A scanner looks out through a slot in a robot's nose, and fingers could get in the same way. Close the path from that slot to the lift behind it.

Use the axis of a pivot pin on the robot's middle as the origin. The slot spans ±172 mm across and runs from 3 below to 23 above. Behind it stands a steel lug with a flat front face, on which the pin's head sits: 34 mm in diameter, 3 thick. The lug has M5 threads at ±36 mm, 14 above the axis.

The scanner is 56 mm wide, centred on the pin, and its back is only 4.7 mm in front of the lug's face. A shelf passes 39 mm above the axis. To the sides there is room to ±200 mm.

It should be possible to remove the guard with the pin in place. Allow for a 50 N push at an end. 300 a year.

With 4.7 mm between scanner and lug there is no depth for a folded edge in the middle, and the ends are stiff enough without one, so the guard is a flat plate: 3 mm DC01, laser-cut and powder coated.

It measures 380 × 46 mm, from 9 below the pin's axis to 37 above. That overlaps the slot by 18 mm at each end, 6 below and 14 above, and stays 2 mm under the shelf.

The pin's head stands in the same plane. A notch 38 mm wide, open at the bottom, goes over it with 2 mm to spare at the sides and top, so the head itself fills most of the gap. Because the notch is open, the guard lifts off upward with the pin in place, once the shelf is off.

Two M5 screws hold it near the middle. Their heads, 8.5 mm across, stand beside the scanner and clear it by 3.75 mm. A 50 N push at an end, 154 mm outside a screw, bends it by 3 mm at most, which is acceptable for a barrier. The corners have a 6 mm radius.

The part in FreeCAD (millimetres):

```python
"""Lift guard, seen from the front of the robot's lug: y is the height above the floor, with the pivot pin's axis at y = 135, and z = 0 lies on the lug."""

import FreeCAD as App
import Part
from FreeCAD import Vector

SIDES = (1, -1)  # left, right
CLEAR = {3: 3.4, 4: 4.5, 5: 5.5, 6: 6.6, 8: 9, 10: 11}  # ISO 273 clearance holes
PLATE_T = 10
CROSS_TUBE = (50, 30, 4)
CASTOR_H = 100
SHELF_TOP = CASTOR_H + PLATE_T
CROSS_PIVOT_Z = SHELF_TOP + CROSS_TUBE[0] / 2
THICK = 3
GUARD, GUARD_Z, GUARD_NOTCH = (380, 46), 149, 38  # closes the way from the scanner's slot to the lift
GUARD_SCREWS = [(side * 36, GUARD_Z) for side in SIDES]

width, height = GUARD
guard = Part.makeBox(width, height, THICK, Vector(-width / 2, GUARD_Z - height / 2, 0))
guard = guard.makeFillet(6, [e for e in guard.Edges if e.BoundBox.ZLength > THICK / 2])

# over the cross pin's head
r = GUARD_NOTCH / 2
left, right = Vector(-r, CROSS_PIVOT_Z, 0), Vector(r, CROSS_PIVOT_Z, 0)
notch = Part.Wire([
    Part.makePolygon([right, Vector(r, 0, 0), Vector(-r, 0, 0), left]).Edges[i] for i in range(3)
] + [Part.Arc(left, Vector(0, CROSS_PIVOT_Z + r, 0), right).toShape()])
guard = guard.cut(Part.Face(notch).extrude(Vector(0, 0, THICK)))

for x, y in GUARD_SCREWS:
    guard = guard.cut(Part.makeCylinder(CLEAR[5] / 2, THICK, Vector(x, y, 0)))

result = guard
Part.show(result)
```
